- Fixed top skin of a cargo carrier's deck, round a large opening for lift-out covers. Datum: the deck's centre, x across, y along.
- Lies on a welded frame 1,200 x 2,000 mm, and is welded to its edge, inner and end tubes. Edge tubes cover x 560 to 600, inner tubes x 380 to 420, end tubes y 960 to 1,000, on both sides. Cross arms join edge and inner tubes every 413 mm.
- The covers need the space between the inner tubes and between the end tubes.
- Guard-rail feet stand at x ±573 and ±175 on y ±980, and at y ±940 and ±315 on x ±580. Each has two bolts, 36 mm apart along the rail, in 8 mm steel sleeves that end flush with the deck and must be welded to it.
- A 12 mm aerial passes at x 500, y -790.
- A person's foot, 1,000 N, may stand anywhere. Hands slide along the edges. Outdoors.
- 60 a year.

The widest unsupported strip is 140 mm, between inner and edge tubes. A foot there gives about 1,000 x 140 / 8 = 17.5 N m. Over 250 mm of length, 2 mm sheet sees about 105 MPa, which DC01 carries.

I cut the frame-shaped skin in one piece by laser. Four strips would save sheet, but leave corner seams to weld and grind on a surface that cargo slides over. The opening is 760 x 1,920 mm, flush with the tubes' inner faces.

The 32 sleeve holes are 10 mm, which leaves a 1 mm ring round each sleeve for a plug weld. The aerial's hole is 12.2 mm. The outline and the opening get a 0.3 mm chamfer on both faces, because hands meet those edges.

CAD program (CadQuery, mm):

```python
"""Deck sheet."""

import cadquery as cq

DECK_W = 1200
DECK_L = 2000
DECK_T = 2
TUBE = 40
EDGE_BREAK = 0.3  # on the cut edges that a hand meets
HALF = TUBE / 2
EDGE_X, HULL_X = DECK_W / 2 - HALF, 400
END_U = DECK_L / 2 - HALF
INSIDE_W = 2 * (HULL_X - HALF)
AERIAL_X = 500
AERIAL_U = 790
AERIAL_HOLE = 12
END_LEG_X, END_POST_X, SIDE_LEG_U, SIDE_POST_U = 573, 175, 940, 315
FOOT_BOLTS = 36
CRUSH_D = 8
BOTH = (-1, 1)
END_RAIL_FEET = [(s * x, e * END_U) for e in BOTH for s in BOTH for x in (END_LEG_X, END_POST_X)]
SIDE_RAIL_FEET = [(s * EDGE_X, e * u) for s in BOTH for e in BOTH for u in (SIDE_LEG_U, SIDE_POST_U)]
RAIL_BOLTS = [(x + s * FOOT_BOLTS / 2, y) for x, y in END_RAIL_FEET for s in BOTH] + [(x, y + s * FOOT_BOLTS / 2) for x, y in SIDE_RAIL_FEET for s in BOTH]
SHEET_R = 2  # corners of the outline and the opening


def rounded_sheet(width, length):
    return cq.Workplane("XY").rect(width, length).extrude(DECK_T).edges("|Z").fillet(SHEET_R)


deck = (
    rounded_sheet(DECK_W, DECK_L)
    .cut(rounded_sheet(INSIDE_W, DECK_L - 2 * TUBE))  # the covers lie flush in this opening
    .faces("|Z")
    .edges()
    .chamfer(EDGE_BREAK)
)
deck = (
    deck.faces(">Z")
    .workplane(origin=(0, 0, DECK_T))
    .pushPoints(RAIL_BOLTS)
    .hole(CRUSH_D + 2)  # the sleeves are plug welded through these
)
deck = (
    deck.faces(">Z")
    .workplane(origin=(0, 0, DECK_T))
    .pushPoints([(AERIAL_X, -AERIAL_U)])
    .hole(AERIAL_HOLE + 0.2)
)

result = deck
```
